Background: a floor scrubber's hood has a hatch with a lid, which swings on one arm under the hood's skin. This part carries the arm's pin and stops the open lid.

Sizes from the pin's axis, in mm:
- The pin is 10 across, with 55.5 between its head and its clip.
- The arm is 42 wide, with a 20 mm boss. It turns 88 degrees. Open, it points up and back, 28 degrees above level, and its flat upper face lies 5 above the line through the pin.
- The skin is formed ABS, 4 thick. Its underside is 32 above the pin and falls forward at about 28 degrees.
- The hatch ends 51 behind the pin.
- A careless hand may push the open lid with 50 N, 530 from the pin.
- Nothing may show on the outside of the hood.
- 300 a year.

The push makes 50 × 0.53 = 26 N m. The stop can bear at most 42 from the pin, so the pin and the stop each see about 630 N.

I print it in ABS, because solvent cement then bonds it to the ABS skin without a screw showing. It is printed on its side, so the layers run in the plane of the pull.

Two cheeks, each 6 thick, stand 0.4 clear of the arm and carry the pin: 630 / (2 × 6 × 10) = 5 MPa. Between them a web meets the arm's flat face from 12 to 42 out from the pin.

A pad 8 to 10 thick along its middle, and 5 to 7 at its two sides, spreads the load over some 90 × 140 of skin, where the moment pulls on the bond with only about 0.14 MPa. The top is cut to the skin's own curve, with 0.1 left for cement.

CAD program (CadQuery, mm):

```python
"""Lid block. The lid's arm meets the web when the lid is open.
x is forward, y left and z up from the floor under the machine's rear axle; the pin's axis is at x = 778, z = 1142. The dome is the hood."""

from itertools import accumulate
from math import cos, hypot, radians, sin
import cadquery as cq

X, Z = cq.Vector(1, 0, 0), cq.Vector(0, 0, 1)
SEAM_Z = 730
SHELL_WALL = 4
SIDES = (-1, 1)
DOME_REAR, DOME_MID, DOME_FRONT, DOME_HALF, DOME_HEIGHT = -435, 280, 1028, 427, 543
LEAN_REAR, LEAN_FRONT, LEAN_SIDE, RIDGE_FALL = 0.13, 0.225, 0.09, 0.058
FULL_REAR, FULL_FRONT, FULL_ACROSS, FULL_UP = (9.1, 4.2), (10.1, 4.6), (3.0, 2.1), 2.87  # at seam and top; at axle and nose
LID_PIN = (778, 1142)
LID_ARM_HALF = 21
LID_BLOCK_HALF = 27.4


def polar(r, angle, centre=(0, 0)):
    return (centre[0] + r * cos(radians(angle)), centre[1] + r * sin(radians(angle)))


def pad(start, end, corners):
    """Extrudes an outline of (x, z) corners along y."""
    return cq.Workplane("XZ", origin=(0, start, 0)).polyline(corners).close().extrude(start - end)


def dome_level(x, y, z):
    rise = z - SEAM_Z
    up = max(rise, 0) / (DOME_HEIGHT - RIDGE_FALL * x)
    end, lean, (low, high) = (DOME_REAR, LEAN_REAR, FULL_REAR) if x < DOME_MID else (DOME_FRONT, LEAN_FRONT, FULL_FRONT)
    along, across = abs(x - DOME_MID) / (abs(end - DOME_MID) - lean * rise), abs(y) / (DOME_HALF - LEAN_SIDE * rise)
    return (along ** (low + (high - low) * up) + across ** (FULL_ACROSS[0] + (FULL_ACROSS[1] - FULL_ACROSS[0]) * x / 1000) + up**FULL_UP) ** 0.3 - 1


def dome(x, y, z):
    level = dome_level(x, y, z)
    return level / (hypot(dome_level(x + 1, y, z) - level, dome_level(x, abs(y) + 1, z) - level, dome_level(x, y, z + 1) - level) + 1e-9)


def land(form, start, way):
    """Where a line from a point outside meets the form."""
    gap = lambda t: form(*(start + way * t).toTuple())
    near = far = 0
    while (g := gap(far)) > 0:
        near, far = far, far + min(max(0.7 * g, 2), 40)
    for _ in range(6):
        near, far = ((near + far) / 2, far) if gap((near + far) / 2) > 0 else (near, (near + far) / 2)
    return start + way * (near + (far - near) * gap(near) / (gap(near) - gap(far)))


def normal(form, spot):
    x, y, z = spot.toTuple()
    return cq.Vector(form(x + 0.5, y, z) - form(x - 0.5, y, z), form(x, y + 0.5, z) - form(x, y - 0.5, z), form(x, y, z + 0.5) - form(x, y, z - 0.5)).normalized()


def seat_on(form, start, way, along=X):
    """The tangent plane where a line meets the form."""
    spot = land(form, start, way)
    out = normal(form, spot)
    return cq.Plane(origin=spot, xDir=along - out * along.dot(out), normal=out)


def surface(grid):
    """The loft through a spline on each row of points."""
    steps = [sum((row[k + 1] - row[k]).Length for row in grid) / len(grid) for k in range(len(grid[0]) - 1)]
    parameters = [0, *accumulate(steps)]
    rows = [cq.Wire.assembleEdges([cq.Edge.makeSpline(row, parameters=parameters)]) for row in grid]
    return cq.Solid.makeLoft(rows).Faces()[0]


def above(form, seat, half_u, half_v, depth):
    """The space over a surface at that depth under the form."""
    grid = []
    for v in (-half_v, -half_v / 2, 0, half_v / 2, half_v):
        spots = [land(form, seat.toWorldCoords((half_u * k / 3, v, 40)), seat.zDir * -1) for k in range(-3, 4)]
        grid.append([spot - normal(form, spot) * depth for spot in spots])
    return cq.Workplane(obj=cq.Solid.extrudeLinear(surface(grid), seat.zDir * 60))


stop = lambda r: polar(5, 62, polar(r, 152, LID_PIN))

part = pad(-24, 24, [stop(12), stop(42), (743, 1187), (770, 1187), (815, 1170), (815, 1142), (790, 1154)])
part = part.union(pad(-70, 70, [(743, 1179), (790, 1157), (835, 1128), (835, 1150), (790, 1180), (750, 1195)]))  # spreads the stop's load into the dome
for side in SIDES:
    inner, outer = side * (LID_ARM_HALF + 0.4), side * LID_BLOCK_HALF
    middle = (inner + outer) / 2
    low = (LID_PIN[0] - 4, LID_PIN[1] - 16)
    cheek = (
        pad(inner, outer, [(770, 1187), (740, 1187), (740, 1160), low, (815, 1140), (815, 1170)])
        .edges(cq.selectors.NearestToPointSelector((740, middle, 1160)))
        .fillet(5)
        .edges(cq.selectors.NearestToPointSelector((low[0], middle, low[1])))
        .fillet(12)
    )
    part = part.union(cheek)

part = part.cut(cq.Workplane("XZ", origin=(0, 40, 0)).center(*LID_PIN).circle(10.3 / 2).extrude(80))
seat = seat_on(dome, cq.Vector(785, 0, 1300), Z * -1)
part = part.cut(above(dome, seat, 78, 84, SHELL_WALL + 0.1), clean=False)

result = part
```
